Where the upper and lower skins of an aircraft's wing meet at the leading edge, they need something behind the seam to be bonded to, and the thin edge needs support against knocks. The leading edge is straight. The ribs that can hold the part stand from 140 to 1,858 mm from the aircraft's centre, up to 344 mm apart, and the inside radius of the nose shrinks from about 15 mm at the root to about 10 mm at the tip. Air presses on it with 1.2 kPa at 45 m/s, weight counts, and two wings on each of 40 aircraft make 80 a year.

A straight edge with a round inside asks for a round bar, and a tube gives the same glue face for far less weight. Drawn 6061-T6 tube, 18 x 1 mm, weighs about 250 g at full length; a solid bar would weigh 1.2 kg.

The tip sets the diameter. With a 9 mm radius the tube still fits the nose where that has closed to 10 mm, so one size runs the whole way and needs no taper. Nearer the root the glue line is thicker away from the seam.

It is 1,718 mm long, from the first rib to the last, in one piece, so the seam is backed without a break across every gap between ribs. Sawing to length is the only shaping: there are no holes, because it is held by glue alone.

The part in FreeCAD (millimetres):

```python
"""Nose tube."""

import FreeCAD as App
import Part
from FreeCAD import Vector

TIP_CAP_Y = 1858
RIB_Y = {"root": 140, "inner": 400, "middle": 620, "outer": 970}
NOSE_TUBE_D = 18
THIN_TUBE = 1


def tube(d, wall, length):
    outer = Part.makeCylinder(d / 2, length)
    inner = Part.makeCylinder(d / 2 - wall, length)
    return outer.cut(inner)


def make_nose_tube():
    """Both skins are bonded to it, either side of their seam."""
    return tube(NOSE_TUBE_D, THIN_TUBE, TIP_CAP_Y - RIB_Y["root"])


result = make_nose_tube()
Part.show(result)
```
